Each robot has three servo motors of 7 kW, so we need 900 of these housings a year. The housing holds the stator, joins the two bearing shields in line, and leads heat away.

The datum is its front face; the rear face lies 212 behind. The stator is Ø150 and 150 long, with end windings of Ø142 that stand out by 16 at both ends. The front winding must stay 2 mm clear of the front shield's spigot. Both shields have spigots 4 long, turned to suit your bores, and holes for four M6 screws, evenly spaced on a 164 circle. Seen from the front, the first lies 22.5° anticlockwise from the power socket.

The power socket screws in radially with an M20x1.5 thread, 14.5 from the rear face, where the leads come out. The motor's front flange is 180 square, and the housing shouldn't stand out beyond it.

Stator and both shields must share one axis, so I turn the housing from thick 6061-T6 tube. Aluminium carries the heat outward, and no die has to be paid for.

The outside is Ø178, inside the 180 flange. The main bore is 150.05 and 190 deep from the rear, so the stator slides in and is bonded. It stops on a shoulder where the bore narrows to 146. The front 22 mm hold the spigot's 4, the gap of 2 and the winding's 16.

The rear bore keeps its 150.05 to the end and centres the rear shield as well. That leaves 20 mm between the rear winding and that shield's spigot for the leads.

The wall is 14 thick. It leaves 4 mm on each side of the M6 threads, which are 18 deep, and gives the M20 socket its thread.

CAD program (CadQuery, mm):

```python
"""Large motor housing. Its front face lies at z = -24 and its rear face at z = -236; z = 0 is the front of the motor's flange. The power socket is on +x."""

import cadquery as cq

LEAD_IN = 0.6  # a chamfer
PITCH = {6: 1}

shield, tube, stator, coil, length, tie_m = 24, 178, 150, 16, 212, 6
socket_m = 20
SPIGOT = 4  # of both shields, in the housing

front_face = -shield
rear_face = -shield - length
stack_top = -shield - SPIGOT - 2 - coil

outer = tube / 2
seat = (stator + 0.05) / 2
bore = (stator - 4) / 2

housing = (
    cq.Workplane("XZ")
    .polyline([
        (outer - LEAD_IN, rear_face),
        (outer, rear_face + LEAD_IN),
        (outer, front_face - LEAD_IN),
        (outer - LEAD_IN, front_face),
        (bore + LEAD_IN, front_face),
        (bore, front_face - LEAD_IN),
        (bore, stack_top + LEAD_IN),
        (bore + LEAD_IN, stack_top),
        (seat, stack_top),
        (seat, rear_face + LEAD_IN),
        (seat + LEAD_IN, rear_face),
    ])
    .close()
    .revolve(360, (0, 0), (0, 1))
)


def tapped(z, way, m, depth):
    """Blind tapped holes for the tie screws, from the face at z; way is 1 for up, -1 for down."""
    spots = cq.Workplane("XY", origin=(0, 0, z)).polarArray((tube + stator) / 4, 22.5, 360, 4)
    core = spots.circle((m - PITCH[m]) / 2).extrude(way * (depth + 3 * PITCH[m]))
    thread = spots.circle(m / 2).extrude(way * depth)
    return core.union(thread)


front_screws = tapped(front_face, -1, tie_m, 3 * tie_m)
rear_screws = tapped(rear_face, 1, tie_m, 3 * tie_m)
power_socket = (
    cq.Workplane("YZ", origin=(0, 0, rear_face + SPIGOT + 10.5))
    .circle(socket_m / 2)
    .extrude(tube)
)

result = housing.cut(front_screws).cut(rear_screws).cut(power_socket)
```
